At the front end of a long drive shaft, this small gear passes the turning motion on into a robot's wrist. It sits on a 9.02 mm seat, 18 mm long, ahead of a 9.96 mm shoulder, with a 3 x 3 x 16 mm key in the middle. Its mate has 42 teeth of module 1 without shift, lies 36 mm to the side, and is 10 mm wide, from 0.5 to 10.5 mm ahead of the shoulder. Another gear, with 30 teeth of module 1, turns 1 mm behind the shoulder. Ahead there is room up to 19 mm. The wrist, with the mate in it, is slid on from the front. A second gear with the mate's teeth, 36 mm to the other side, passes through this gear's teeth on its way to the one behind. The drive limits the torque to 9 N m, in both directions, at up to 465 rpm in grease. Annual quantity: 1,500.

The 36 mm between the axes leaves 30 teeth of module 1 for this gear. They are 12 mm wide, from the shoulder forwards, so they cover the 10 mm mate even if it sits a little off. Nothing in front is larger than the teeth, and the gear behind has the same ones. Once the teeth of both are in line, the wrist can slide straight on.

The tooth force is 9 N m / 15 mm = 600 N, which is light for case-hardened 16MnCr5. Fixing the gear on a 9 mm shaft takes more care. A 17 mm hub, 6 mm long, extends the bore to the full 18 mm of the seat. With 0.02 mm of press the fit holds about 40 N m, so the key never takes the reversing load alone. Above the keyway the hub still has 2.6 mm of wall.

The shoulder is only 9.96 mm across. A 0.5 mm chamfer, as on the gear's other edges, would open the bore to 10 mm there and leave nothing flat to rest on. At the rear the bore's chamfer is therefore 0.2 mm, which leaves a flat ring 0.28 mm wide, and room for a radius of 0.15 mm in the shaft's corner.

The gear is turned from bar, broached and hobbed, then hardened and ground.

The model, in CadQuery:

```python
"""Turn sun. Z points forwards along the shaft, whose shoulder is at z = 608."""

import math
import cadquery as cq


def polar(r, angle):
    return r * math.cos(math.radians(angle)), r * math.sin(math.radians(angle))


FOREARM = 755
SLIP = 0.04
LEAD_IN = 0.5
PRESSURE_ANGLE = 20
SPUR_PLAY = 0.03
KEY_WIDTH, KEY_HEIGHT, KEY_DEPTH = 3, 3, 1.8
MODULE, TEETH = 1, 30
TIP = MODULE * (TEETH + 2)
START, SHOULDER, END = 608, 620, 626
HUB, BORE = 17, 9
TURN_SUN = [
    (TIP / 2 - LEAD_IN, START),
    (TIP / 2, START + LEAD_IN),
    (TIP / 2, SHOULDER - LEAD_IN),
    (TIP / 2 - LEAD_IN, SHOULDER),
    (HUB / 2, SHOULDER),
    (HUB / 2, END - LEAD_IN),
    (HUB / 2 - LEAD_IN, END),
    (BORE / 2 + LEAD_IN, END),
    (BORE / 2, END - LEAD_IN),
    (BORE / 2, START + 0.2),
    (BORE / 2 + 0.2, START),  # a small rear chamfer, to rest on the 9.96 mm shoulder
]


def flank(module, teeth, root, tip, thinning):
    """Points up one side of the tooth gap that lies on the x axis: the root, then nine on the involute."""
    angle, pitch = math.radians(PRESSURE_ANGLE), module * teeth / 2
    base = pitch * math.cos(angle)
    half_gap = (module * math.pi / 2 + thinning) / (2 * pitch)
    start, points = max(base, root), []
    for r in (root, *(start + (tip - start) * (k / 8) ** 2 for k in range(9))):
        roll = math.acos(min(1, base / r))
        points.append(polar(r, math.degrees(half_gap + math.tan(roll) - roll - math.tan(angle) + angle)))
    return points


wheel = cq.Workplane("XZ").polyline(TURN_SUN).close().revolve(360, (0, 0, 0), (0, 1, 0))

keyway_top = BORE / 2 + KEY_HEIGHT - KEY_DEPTH + 0.2
keyway = cq.Workplane("XY").box(keyway_top, KEY_WIDTH + SLIP / 2, 2 * FOREARM, centered=(False, True, True))
wheel = wheel.cut(keyway)

# Involute teeth on the step that has the gear's tip diameter; one tooth points along x.
root, *involute = flank(MODULE, TEETH, TIP / 2 - 2.25 * MODULE, TIP / 2 + 0.25 * MODULE, SPUR_PLAY / 2)
opposite = [(x, -y) for x, y in reversed(involute)]
gap = (
    cq.Workplane("XY", origin=(0, 0, START))
    .moveTo(*root)
    .lineTo(*involute[0])
    .spline(involute[1:], includeCurrent=True)
    .lineTo(*opposite[0])
    .spline(opposite[1:], includeCurrent=True)
    .lineTo(root[0], -root[1])
    .close()
    .extrude(SHOULDER - START)
)
for k in range(TEETH):
    wheel = wheel.cut(gap.rotate((0, 0, 0), (0, 0, 1), 360 * (k + 0.5) / TEETH))

result = wheel
```
